This body carries a water-cooled welding neck in a robot arm's clamp. Behind the clamp it shelters the cable connections' block.

Heights are from the shoulder that rests on the clamp, positive towards the cables.
- Clamp: 35 mm bore, 38 mm deep, with a keyway for a 5 x 5 x 12 mm key centred at -7.5 mm.
- Neck: a 19 mm steel tube, 3.5 mm off the clamp's axis, away from the key. It ends at +3 mm and brings in 87 N·m at the clamp's lower end.
- Insulating cup round the live block: 32.9 mm diameter, floor at +3 mm. Two 5 mm pins lock it at +12.5 mm, at right angles to the key.
- Hand nut: M39 x 2, seating at +24 mm, with a 36 x 1.8 mm O-ring to brake it; free in under four turns.
- Spatter and heat. 1,000 a year.

Turned and threaded from 6061-T6 bar and hard anodised, the body is light and stands up to spatter. The spigot with its key seat, the neck's bore and the pins' cross holes are masked and stay bare: a 0.05 mm coat grows by half its thickness on each face, 0.05 mm on the diameter, which would use up the spigot's play in the clamp and at least double the press fits of neck, pins and key.

Its 34.95 mm spigot fills the clamp. The 41.5 mm barrel above forms the shoulder that sets the height. A seat for the key sets the direction.

The neck's tube is pressed into an 18.95 mm bore, 0.05 mm tight, over the full 41 mm. Spread over that length, 87 N·m gives a peak pressure of about 16 MPa (6M / dL²), which the aluminium carries easily. A 0.5 mm chamfer eases the mouth. With the bore 3.5 mm off centre, the thinnest spigot wall is still 4.5 mm.

The rear is bored 33 mm for the cup, with cross holes for the pins. The thread runs from 26.5 to 33 mm, so the nut comes off in 3.25 turns. The 36 mm relief below it doubles as the O-ring's seat and leaves 1.5 mm of wall, enough for a thread tightened by hand.

The part in CadQuery (millimetres):

```python
"""Neck body."""

import cadquery as cq

EXTRA_TIGHT = 0.05  # interference on the diameter, where a thin tube or a laminate pin is pressed in
PLAY = 0.05  # between bare machined faces
CLAMP_H = 38
KEY_W = 5
KEY_L = 12
KEY_SINK = 3
KEY_TIGHT = 0.03
KEY_Z = 7.5
BODY_D, BARREL_H, ECCENTRIC = 41.5, 24, 3.5
PIN_D, PIN_Z = 5, 12.5
SPIGOT_D, BODY_H, NUT_THREAD, NUT_RELIEF = 35, 33, (39, 2), (36, 2.5)
CUP_D = 33
CUP_Z = 3
NECK_D = 19
ARMOUR_SEAT, ARMOUR_LEAD = NECK_D - EXTRA_TIGHT, 0.5  # the body's bore that the neck's steel tube (its armour) is pressed into, and the chamfer at its mouth

spigot, thread, (relief, width) = SPIGOT_D - PLAY, NUT_THREAD[0], NUT_RELIEF

body = (
    cq.Workplane("XZ")
    .polyline([
        (0, -CLAMP_H),
        (spigot / 2 - 1, -CLAMP_H),
        (spigot / 2, -CLAMP_H + 1),
        (spigot / 2, 0),
        (BODY_D / 2, 0),
        (BODY_D / 2, BARREL_H),
        (relief / 2, BARREL_H),
        (relief / 2, BARREL_H + width),
        (thread / 2, BARREL_H + width),
        (thread / 2, BODY_H - 1),
        (thread / 2 - 1, BODY_H),
        (CUP_D / 2, BODY_H),
        (CUP_D / 2, CUP_Z),
        (0, CUP_Z),
    ])
    .close()
    .revolve(360, (0, 0, 0), (0, 1, 0))
)

bore = (
    cq.Workplane("XY", origin=(-ECCENTRIC, 0, -CLAMP_H))
    .circle(ARMOUR_SEAT / 2)
    .extrude(CLAMP_H + BODY_H)
)
body = (
    body.cut(bore)
    .faces("<Z")
    .edges(cq.selectors.RadiusNthSelector(0))
    .chamfer(ARMOUR_LEAD)
)

keyway = (
    cq.Workplane("YZ", origin=(SPIGOT_D / 2, 0, -KEY_Z))
    .slot2D(KEY_L, KEY_W - KEY_TIGHT, 90)
    .extrude(-KEY_SINK)
)
pin_holes = (
    cq.Workplane("XZ", origin=(0, 0, PIN_Z))
    .circle(PIN_D / 2)
    .extrude(BODY_D, both=True)
)

result = body.cut(keyway).cut(pin_holes)
```
